- Half of a toy robot's forearm with its closed hand; the hand carries nothing.
- Datum: elbow ball's centre, x toward the fingertip, joint face z = 0; mm.
- The upper arm ends in an 8.5 ball on a 5.2 stem that arrives along −x. It must twist freely, tilt 25° all round and stay where a child leaves it.
- Ahead of the ball is a stop cone: radius 3.35 at x 1.6, 1.15 at x 6.3. At 25° its flank lies parallel to x, 3.7 from the axis.
- A bought O-ring, 8 bore and 1 cord, is available for friction.
- The opposite half has holes 1.7 across and 2.4 deep at (4.8, 5.7) and (11.7, 0.8).
- To pass head and body, stay within x 26 and 8.5 from the joint face.
- Pull on the hand: 70 N along x.
- 400,000 a year.

The ball must be held against 70 N, yet nothing should have to snap over it. So the forearm closes round it in two ABS halves, welded by ultrasound because cement could creep onto the ball. Two flat faces would melt unevenly and weld poorly, so this half has a ridge 0.3 mm high and 0.6 mm wide that melts to make the weld; the opposite face stays flat. The ridge follows the middle of the joint face in straight runs. It keeps clear of the socket, and breaks off at the groove and at the peg beside the bore, to keep the melt out of them.

The socket is 8.7 mm across and narrows to 7.9 mm at the mouth. A groove 0.4 mm beyond the centre holds the O-ring and squeezes its stretched cord by about 16%, which gives the friction.

The cone meets a 7.5 mm bore at 25°. The mouth is opened to 28° to keep the stem off its thin edge. Pressed against the stop, the ball can shift 0.1 mm in its socket; with a mouth of 26° the stem would bear on that edge after 0.05 mm, while at 28° about 0.03 mm stays clear after the whole shift. At 7.9 mm across the mouth still holds the ball. The opposite half's designer is asked for the same 28°.

Outside, a slanted cuff overlaps a slimmer sleeve that ends in a round hand at x 22.8. A ring-shaped dimple marks the elbow. The inside is hollow to avoid sink marks, with about 1.2 mm left at the sleeve's sides. Round the stop's bore, though, the cuff stays 2.5 to 4.8 mm thick, so the gate must feed there, or the outside will sink. Two 1.6 × 2 mm pegs align the halves for welding. Socket, groove and bore all open at the joint face, so the mould needs no slides.

The model, in FreeCAD:

```python
"""Forearm peg half."""

import math
import FreeCAD as App
import Part
from FreeCAD import Vector

DRAFT = 0.7
GAP = 0.1  # on the stem's diameter, where it passes the mouth
PLAY = 0.2
PEG_D, PEG_L = 1.6, 2
ELBOW_STEM_D = 5.2
ELBOW_BALL_D = 8.5
ELBOW_TILT = 25
STOP_D = 7.5
MOUTH_SPARE = 3  # degrees beyond the tilt, since the ball shifts in its socket when pressed against the stop
ELBOW_RING = (8, 1)
SQUEEZE = 0.2
RING_BACK = 0.4
CUFF = [(-2.9, -5, 5, 5), (-1.6, -5.6, 5.7, 5.6), (0.3, -6.2, 6.6, 6.2), (2.6, -6.3, 7.5, 6.5), (5.4, -6.2, 8.3, 6.8), (8.2, -6.3, 8.8, 7), (11, -6.6, 9, 7.1), (13.6, -7, 8.9, 7.1)]
CUFF_START, CUFF_END, CUFF_SLANT, CUFF_BEVEL, CUFF_R = -2.6, 8.2, 26, 1.3, 0.6
SLEEVE = [(1.5, -5.6, 5.6, 5), (4.8, -5.6, 7.1, 5.8), (8, -5.6, 7.9, 6.3), (11, -6, 8.1, 6.5), (13.3, -6.5, 7.7, 6.5), (14.9, -6.2, 7, 6), (15.8, -4.9, 5.7, 5), (16.3, -3.3, 4.1, 3.7)]
HAND, HAND_Y = [(15.7, 4), (17.2, 5.6), (19.6, 5.2), (21.8, 3.2), (22.8, 0)], 0.4  # x and radius
FOREARM_HOLLOW, HOLLOW_Y = [(6.6, 0), (6.9, 4.5), (13.5, 5.3), (15.1, 2.8), (16.7, 2.8), (18, 3.8), (20.4, 2.6), (21.3, 0)], 0.8
DIMPLE_X, DIMPLE_D, DIMPLE_Z, DIMPLE_LEAN = 2.2, 3.6, 6.05, 7
FAR = 60

O, X, Y, Z = Vector(0, 0, 0), Vector(1, 0, 0), Vector(0, 1, 0), Vector(0, 0, 1)


def tan(degrees):
    return math.tan(math.radians(degrees))


def post(d, length, at, draft=DRAFT):
    """A round post or hole that is d across at its foot and grows along z by the draft."""
    return Part.makeCone(d / 2, d / 2 + length * tan(draft), length, at)


def turned(*runs, axis=Z, angle=360):
    """A body of revolution about z from (radius, z), or about x from (x, radius). A point is a corner, a list of points a smooth curve."""
    place = lambda p: Vector(0, p[0], p[1]) if axis == Z else Vector(p[0], p[1], 0)
    runs = [[place(p) for p in (run if isinstance(run, list) else [run])] for run in runs]
    edges = []
    for a, b in zip(runs, runs[1:] + runs[:1]):
        if len(a) > 1:
            curve = Part.BSplineCurve()
            curve.interpolate(a)
            edges.append(curve.toShape())
        edges.append(Part.makeLine(a[-1], b[0]))
    return Part.Face(Part.Wire(edges)).revolve(O, axis, angle)


def peg(d, length, at):
    """A peg with a lead-in; a short one is straight."""
    shank = Part.makeCylinder(d / 2, length - 0.3, at, -Z)
    tip = Part.makeCone(d / 2, d / 2 - 0.3, 0.3, at - Z * (length - 0.3), -Z)
    return shank.fuse(tip)


def oval(x, middle, wide, deep):
    """An upright ellipse across x, which closes at its underside."""
    points = []
    for k in range(24):
        c, s = math.sin(k * math.pi / 12), -math.cos(k * math.pi / 12)
        points.append(Vector(x, middle + wide * c, deep * s))
    curve = Part.BSplineCurve()
    curve.interpolate(Points=points, PeriodicFlag=True, Parameters=[float(k) for k in range(25)])
    return Part.Wire([curve.toShape()])


def throat(stem_d, tilt):
    """The cone along +x that a stem sweeps as it tilts."""
    radius = lambda x: (stem_d + GAP) / 2 / math.cos(math.radians(tilt)) + x * tan(tilt)
    return turned((0, 0), (0, radius(0)), (6, radius(6)), (6, 0), axis=X).rotated(O, X, -90)


def ball_seat(ball_d, stem_d, tilt, cord):
    """A socket with play round its ball, a groove for the O-ring that grips the ball, and a mouth along +x."""
    floor, wide = ball_d / 2 + cord * (1 - SQUEEZE), 0.65 * cord
    groove = turned((-wide - 0.3, 0), (-wide, floor), (wide, floor), (wide + 0.3, 0), axis=X).rotated(O, X, -90).translated(Vector(-RING_BACK, 0, 0))
    ball = Part.makeSphere((ball_d + PLAY) / 2).rotated(O, Y, 90)
    return ball.multiFuse([groove, throat(stem_d, tilt)])


FOREARM_PEGS = [Vector(4.8, 5.7, 0), Vector(11.7, HOLLOW_Y, 0)]
# The ridge that melts to weld the halves: its straight runs, from the mouth's upper side round the hand to its lower side
RIDGE_W, RIDGE_H = 0.6, 0.3
RIDGE_RUNS = [
    ((-1.9, 4.8), (-0.8, 5.2)), ((1.8, 5.6), (3.5, 5.8)), ((6.1, 6.9), (13.4, 6.9)), ((14.5, 6.1), (15.4, 4.75)), ((17.2, 5.3), (18.8, 5.3)), ((19.7, 4.8), (20.9, 3.85)),
    ((21.9, 1.7), (21.9, -0.9)),
    ((21.3, -2.2), (20, -3.3)), ((19.2, -3.9), (16.6, -3.9)), ((15.5, -3.5), (14.3, -5.2)), ((13.4, -5.5), (8.2, -4.75)), ((7.6, -4.7), (1.8, -4.9)), ((-0.8, -5.1), (-1.9, -4.75)),
]


def ridge(start, end):
    """A straight run of the weld's ridge, which stands out from the joint face."""
    root = Vector(start[0], start[1], 0)
    run = Vector(end[0], end[1], 0) - root
    aside = Vector(-run.y, run.x, 0).normalize() * (RIDGE_W / 2)
    return Part.Face(Part.makePolygon([root + aside, root - aside, root - Z * RIDGE_H, root + aside])).extrude(run)


def stem(d, start, end):
    return turned((start, 0), (start, d / 2), (end, d / 2), (end, 0), axis=X, angle=180)


def swell(rows):
    sections = [oval(x, (top + under) / 2, (top - under) / 2, thick) for x, under, top, thick in rows]
    return Part.makeLoft(sections, True, False, False, 8)


def cuff_outline(z):
    """The cuff's bounds at that height, drawn in by a draft of 4 degrees."""
    inset = z * tan(4)
    y = 10 - inset
    start, end = CUFF_START + inset, CUFF_END - inset / math.cos(math.radians(CUFF_SLANT))
    slant = y * tan(CUFF_SLANT)
    return Part.makePolygon([Vector(start, -y, z), Vector(end - slant, -y, z), Vector(end + slant, y, z), Vector(start, y, z), Vector(start, -y, z)])


def forearm_half():
    bounds = Part.makeLoft([cuff_outline(0), cuff_outline(8)], True, True)
    cuff = swell(CUFF).common(bounds).Solids[0]
    rims = lambda: sorted([e for e in cuff.Edges if e.CenterOfMass.z > 1], key=lambda e: e.CenterOfMass.x)
    cuff = cuff.makeChamfer(CUFF_BEVEL, [rims()[-1]])
    cuff = cuff.makeFillet(CUFF_R, [rims()[0]])

    room = turned(*FOREARM_HOLLOW, axis=X, angle=180).translated(Vector(0, HOLLOW_Y, 0))
    room = room.fuse(stem(STOP_D, 0, FOREARM_HOLLOW[1][0] + 1)).removeSplitter()
    room = room.cut(post(PEG_D + 2, 6, FOREARM_PEGS[1]))

    forearm = swell(SLEEVE).cut(Part.makeBox(2 * FAR, 2 * FAR, 12, Vector(-FAR, -FAR, -12)))
    hand = turned((HAND[0][0] - 1, 0), HAND, axis=X, angle=180).translated(Vector(0, HAND_Y, 0))
    forearm = forearm.fuse(hand).fuse(cuff).removeSplitter()
    seat = ball_seat(ELBOW_BALL_D, ELBOW_STEM_D, ELBOW_TILT + MOUTH_SPARE, ELBOW_RING[1]).rotated(O, Z, 180)
    forearm = forearm.cut(room).cut(seat)

    # a sunk ring round a low dome
    r = DIMPLE_D / 2
    dimple = turned([(0, 0.15), (r / 2 - 0.2, 0.11), (r - 0.4, 0)], (r + 0.6, 1), (0, 1))
    dimple.Placement = App.Placement(Vector(DIMPLE_X, 0, DIMPLE_Z), App.Rotation(Y, -DIMPLE_LEAN))
    return forearm.cut(dimple)


blank = forearm_half()
spots = FOREARM_PEGS

pegs = [peg(PEG_D, PEG_L, at) for at in spots]
ridges = [ridge(*run) for run in RIDGE_RUNS]
piece = blank.multiFuse(pegs + ridges).removeSplitter()

result = piece
Part.show(result)
```
